We need 2,000 shafts a year for the output of a geared servo actuator, each with 18 mm of 8 h6 free, its tip 21.8 ahead of the mounting face. Going back from that face in mm, a rubber seal lip runs on 11 diameter at 1.35 to 1.05 ahead; two ball bearings of 8 bore have their inner rings at -0.3 to 5.7 and 13.3 to 19.3, with loose spacers between; then comes a gear cup with a 5 mm bore, from 19.3 to 22.5, with a slot 6 wide and 1.8 deep across its front, and behind it a 2 mm washer and an M5 x 0.5 nut, 2.5 high, that clamps the whole row with 4.4 kN. The shaft carries 196 N across at 11.8 ahead of the face, 98 N along it and 3.5 N m, and other parts turn from 27.9 on.

Bending gives 196 x 14.5/50 = 57 MPa at the front bearing, and the nut's pull 4400/14.5 = 303 MPa in the 4.3 thread relief, so I use 42CrMo4. It is turned, induction hardened and ground, for the seal lip.

An 11 mm collar is both the seal's track and the shoulder that the nut pulls against. It is chamfered to let the lip on, and blends into the free end with R0.5. A relief 7.6 across behind it lets the grinding wheel run out.

The front bearing's seat is 8.006, a press. From there back the shaft is 8.0, so the nut can draw the rear ring along. Two flats 5.98 apart fit the cup's slot and carry the torque if the clamping slips, and a 4.99 pilot centres it. The shoulder, at 20.7, stops 0.4 short of the slot's floor, and the flats start at 18.9, 0.4 ahead of the cup, so that the nut clamps the cup on the bearing and not on the shaft. A gap of 0.1 at the shoulder would be too little: a standard bearing's inner ring may be 0.12 narrow, the two together 0.24, and the cup would then land on the shaft 0.14 too soon and leave the rings loose. The 0.4 leaves at least 0.16 at both and keeps 1.4 of the flats in the slot. The thread ends at 27.5, clear of the turning parts.

The model, in build123d:

```python
"""Output shaft. It goes in from the front. Its nut clamps both inner rings, the spacer and the cup against the collar with 4.4 kN; two flats lie in the cup's slot."""

import math
from build123d import *

LEAD_IN = 0.3
SLIP = 0.02
CLOSE_FIT = 0.01
BEARING_GRIP = 0.006
POINT_ANGLE = 140
BOSS_H = 1.8
SHAFT_D, SHAFT_REACH, SHAFT_CHAMFER = 8, 21.8, 0.5
SHAFT_COLLAR_D, SHAFT_COLLAR_L, SHAFT_BLEND = 11, 1.5, 0.5
SEAT_D = SHAFT_D + BEARING_GRIP
CENTRE_MOUTH, CENTRE_D, CENTRE_DEPTH = 3.2, 1.6, 3.2  # centre hole, 60 degrees
BEARING_W = 6
SHIM_T = 0.2
SPACER_L = 7.4
FRONT_RING_AT = SHAFT_COLLAR_L - BOSS_H
SPACER_AT = FRONT_RING_AT + BEARING_W + SHIM_T
REAR_RING_AT = SPACER_AT + SPACER_L
RELIEF_D, RELIEF_W = 7.6, 0.9  # for the grinding wheel
CUP_AT = REAR_RING_AT + BEARING_W
CUP_BOSS_L = 3.2
CUP_SLOT_W = 6
CUP_SLOT_DEPTH = 1.8
CUP_GAP = 0.4  # two inner rings may together be 0.24 narrow, and the cup must still not land on the shaft
PILOT_D = 5
NUT_PITCH = 0.5
NUT_RELIEF_D, NUT_RELIEF_W, NUT_THREAD_L = 4.3, 1, 4.1


def chamfered(corners):
    """The points (diameter, z) of a turned outline; a third number breaks that corner by so much."""
    points = []
    for before, here, after in zip([corners[-1], *corners], corners, [*corners[1:], corners[0]]):
        if len(here) == 2:
            points.append(here)
            continue
        for other in (before, after):
            dr, dz = (other[0] - here[0]) / 2, other[1] - here[1]
            share = here[2] / math.hypot(dr, dz)
            points.append((here[0] + 2 * dr * share, here[1] + dz * share))
    return points


def half_section(corners):
    """The sketch that is revolved about Z."""
    with BuildSketch(Plane.XZ) as section:
        with BuildLine():
            Polyline([(d / 2, z) for d, z in chamfered(corners)], close=True)
        make_face()
    return section.sketch


def point_length(d):
    return d / 2 / math.tan(math.radians(POINT_ANGLE / 2))


CENTRE_CONE_L = (CENTRE_MOUTH - CENTRE_D) / 2 / math.tan(math.radians(30))
CUP_FLOOR_AT = CUP_AT + CUP_BOSS_L
FRONT_SEAT_END, JOURNAL_END, PILOT_END = FRONT_RING_AT + BEARING_W, CUP_AT + CUP_SLOT_DEPTH - CUP_GAP, CUP_FLOOR_AT - 0.1
NUT_THREAD_AT = PILOT_END + NUT_RELIEF_W
SHAFT_END_AT = NUT_THREAD_AT + NUT_THREAD_L
SHAFT_PILOT_D, SHAFT_FLATS, SHAFT_FLATS_AT = PILOT_D - CLOSE_FIT, CUP_SLOT_W - SLIP, CUP_AT - CUP_GAP
OUTPUT_SHAFT_CORNERS = [
    (0, CENTRE_DEPTH + point_length(CENTRE_D) - SHAFT_REACH), (CENTRE_D, CENTRE_DEPTH - SHAFT_REACH), (CENTRE_D, CENTRE_CONE_L - SHAFT_REACH),
    (CENTRE_MOUTH, -SHAFT_REACH), (SHAFT_D, -SHAFT_REACH, SHAFT_CHAMFER), (SHAFT_D, -BOSS_H), (SHAFT_COLLAR_D, -BOSS_H, LEAD_IN), (SHAFT_COLLAR_D, FRONT_RING_AT),
    (RELIEF_D, FRONT_RING_AT), (RELIEF_D, FRONT_RING_AT + RELIEF_W), (SEAT_D, FRONT_RING_AT + RELIEF_W), (SEAT_D, FRONT_SEAT_END), (SHAFT_D, FRONT_SEAT_END),
    (SHAFT_D, JOURNAL_END, LEAD_IN), (SHAFT_PILOT_D, JOURNAL_END), (SHAFT_PILOT_D, PILOT_END), (NUT_RELIEF_D, PILOT_END), (NUT_RELIEF_D, NUT_THREAD_AT),
    (PILOT_D, NUT_THREAD_AT), (PILOT_D, SHAFT_END_AT, NUT_PITCH), (0, SHAFT_END_AT)]

with BuildPart() as shaft:
    revolve(half_section(OUTPUT_SHAFT_CORNERS), Axis.Z)
    fillet(shaft.edges().filter_by_position(Axis.Z, -BOSS_H - 0.01, -BOSS_H + 0.01).filter_by(GeomType.CIRCLE).sort_by(SortBy.RADIUS)[0], SHAFT_BLEND)
    with BuildSketch(Plane.XY.offset(SHAFT_FLATS_AT)):
        with GridLocations(0, SHAFT_FLATS + SHAFT_D, 1, 2):
            Rectangle(SHAFT_D, SHAFT_D)
    extrude(amount=JOURNAL_END - SHAFT_FLATS_AT, mode=Mode.SUBTRACT)

result = shaft.part
```
